The load of a steam steriliser, up to 10 kg of bottles or a drum 300 mm high, stands in a round lift-out basket whose side wall is wanted here. Steam must pass freely through it.

Measured from the basket's foot, 5 mm wire rings with 325 mm inside diameter go round the outside at the very bottom and top. A floor disc of 323.2 mm diameter sits inside at 10 to 11 mm. Two wire handles overlap the inside of the wall by 25 mm at its upper edge, and rise 53 mm above it. The lid leaves 470 mm of height for wall and handles together. Every cycle brings wet steam at 126 °C. The yearly number is 2,000.

Rings and handles stiffen the basket, so the wall can be thin: 0.8 mm 304, which stands the steam without a coating. It is punched flat with one slot tool, rolled to 325 mm outside diameter and seam welded.

At 360 mm high it leaves 349 mm above the floor for a 300 mm drum, and with the handles it stands about 413 mm, inside the 470 mm allowed.

There are 150 upright slots, 50 x 14 mm, in five rows of thirty. They open about 27% of the wall. Ribs 20 mm wide remain between the columns and 12 mm bridges between the rows, and the ribs run straight from floor to rim, in line with the lift. The lowest slots start 20 mm up, clear of the floor's weld. The highest end 42 mm below the edge, which leaves plain sheet for the 25 mm handle laps.

The model, in FreeCAD:

```python
"""Basket wall."""

import FreeCAD as App
import Part
from FreeCAD import Vector

BASKET_D = 335
BASKET_H = 360
BASKET_T = 0.8
WIRE_D = 5
BASKET_R = BASKET_D / 2 - WIRE_D
BASKET_SLOT, BASKET_ROWS, BASKET_COLUMNS = (50, 14), range(45, 300, 62), 30


def ring(bore, d, z0, z1):
    outer = Part.makeCylinder(d / 2, z1 - z0, Vector(0, 0, z0))
    return outer.cut(Part.makeCylinder(bore / 2, z1 - z0, Vector(0, 0, z0)))


def upright_slot(length, width, x):
    """A slot face in the plane at x, centred on the x axis, its length along z."""
    r = width / 2
    h = length / 2 - r
    return Part.Face(Part.Wire([
        Part.LineSegment(Vector(x, r, -h), Vector(x, r, h)).toShape(),
        Part.Arc(Vector(x, r, h), Vector(x, 0, h + r), Vector(x, -r, h)).toShape(),
        Part.LineSegment(Vector(x, -r, h), Vector(x, -r, -h)).toShape(),
        Part.Arc(Vector(x, -r, -h), Vector(x, 0, -h - r), Vector(x, r, -h)).toShape(),
    ]))


basket = ring(2 * (BASKET_R - BASKET_T), 2 * BASKET_R, 0, BASKET_H)
slot = upright_slot(*BASKET_SLOT, BASKET_R - 3)
punch = slot.extrude(Vector(4, 0, 0))
basket = basket.cut([
    punch.rotated(Vector(0, 0, 0), Vector(0, 0, 1), (k + 0.5) * 360 / BASKET_COLUMNS).translated(Vector(0, 0, z))
    for z in BASKET_ROWS
    for k in range(BASKET_COLUMNS)
])

result = basket
Part.show(result)
```
